- The rotating top of a drone motor. It carries the magnet ring's torque to the propeller and the propeller's lift to the shaft's flange, and should move cooling air.
- Heights are from the arm tube's axis, on the rotor's axis.
- Shaft: 15.04 mm, with a 19 x 2 mm flange whose top lies at 78.
- The upper bearing's inner ring, 20.4 mm outside, ends at 68. The bell stands on it.
- Steel magnet ring: bore 117, outside 121, upper end at 74. The magnets in its bore reach in to radius 56 and end at 67.
- Fixed parts below: a tower of 35 mm radius up to 68, and coils from radius 41 to 54 up to 68.5.
- A flat 121 mm cap, 3 mm thick, lies on top at 78. The propeller's four M5 screws pass through it at ±9, ±16 and reach 8 mm below it.
- 334 N lift, 15 N m, 3,300 rpm; -10 °C to motor heat.
- Yearly need: 960.

Balance at 3,300 rpm asks for the shaft bore and the ring's seat to be true to each other, so the bell is turned from 6061 billet and then milled.

The magnet ring is shrunk on a 117.08 mm skirt, 6 mm high, over retaining compound. Aluminium shrinks more than steel, so cooling by 30 °C takes away about half of the 0.08 mm interference. The bond then still carries the torque, at about 0.13 MPa.

From below, the bell is hollowed in two steps. The outer step rises to 72.5, which clears the coils by 4 mm. The inner one stops at 69.5, which leaves 8.5 mm for the propeller's threads. A small boss remains and stands on the bearing's inner ring alone.

Ten channels, 16 mm wide and 3 mm deep, run out to the rim under the cap, each with a 12 mm hole into the motor. As the bell spins they throw air out and draw more up past the coils.

The part in CadQuery (millimetres):

```python
"""Bell. Channels in its top, under the cap, are the fan that draws air through the motor."""

import cadquery as cq


def corners(x, y):
    return [(x, y), (-x, y), (-x, -y), (x, -y)]


TOWER_TOP = 68
AIRWAY_D = 12
SHAFT_D = 15
BELL_D = 121
RING_TO = 74
YOKE_BORE = 117
YOKE_FIT = 0.08  # the ring is shrunk on the bell's bare skirt over retaining compound: the fit centres it, and the bond holds it when frost slackens the fit
BELL_TOP = 78
FAN_Z = 75
FAN_WAYS = 10
FAN_W = 16
FAN_R = 38
PROP_SCREWS = corners(9, 16)
BELL_OUT = [((YOKE_BORE + YOKE_FIT) / 2 - 0.3, TOWER_TOP), ((YOKE_BORE + YOKE_FIT) / 2, TOWER_TOP + 0.6), ((YOKE_BORE + YOKE_FIT) / 2, RING_TO), (BELL_D / 2, RING_TO), (BELL_D / 2, BELL_TOP)]
BELL_IN = [(9.7, BELL_TOP), (9.7, BELL_TOP - 2), (SHAFT_D / 2 + 0.4, BELL_TOP - 2), (SHAFT_D / 2, BELL_TOP - 2.4), (SHAFT_D / 2, TOWER_TOP)]
BELL_SKIRT_R, BELL_HOLLOWS = 55, [(9.8, 69.5), (26, 72.5)]  # inside the skirt: inner radius and roof of each step

bell = cq.Workplane("XZ").polyline(BELL_OUT + BELL_IN).close().revolve(360, (0, 0, 0), (0, 1, 0))

for inner, roof in BELL_HOLLOWS:
    hollow = cq.Workplane("XY").workplane(offset=TOWER_TOP).circle(BELL_SKIRT_R).circle(inner).extrude(roof - TOWER_TOP)
    bell = bell.cut(hollow)

fan = (
    cq.Workplane("XY")
    .workplane(offset=FAN_Z)
    .polarArray(FAN_R + 15, 0, 360, FAN_WAYS)
    .slot2D(30 + FAN_W, FAN_W)
    .extrude(BELL_TOP - FAN_Z)
)
airways = (
    cq.Workplane("XY")
    .workplane(offset=FAN_Z)
    .polarArray(FAN_R, 0, 360, FAN_WAYS)
    .circle(AIRWAY_D / 2)
    .extrude(-3)
)
# M5 threads for the propeller's screws
screw_holes = cq.Workplane("XY").workplane(offset=BELL_TOP).pushPoints(PROP_SCREWS).circle(5 / 2).extrude(-8.5)

result = bell.cut(fan).cut(airways).cut(screw_holes)
```
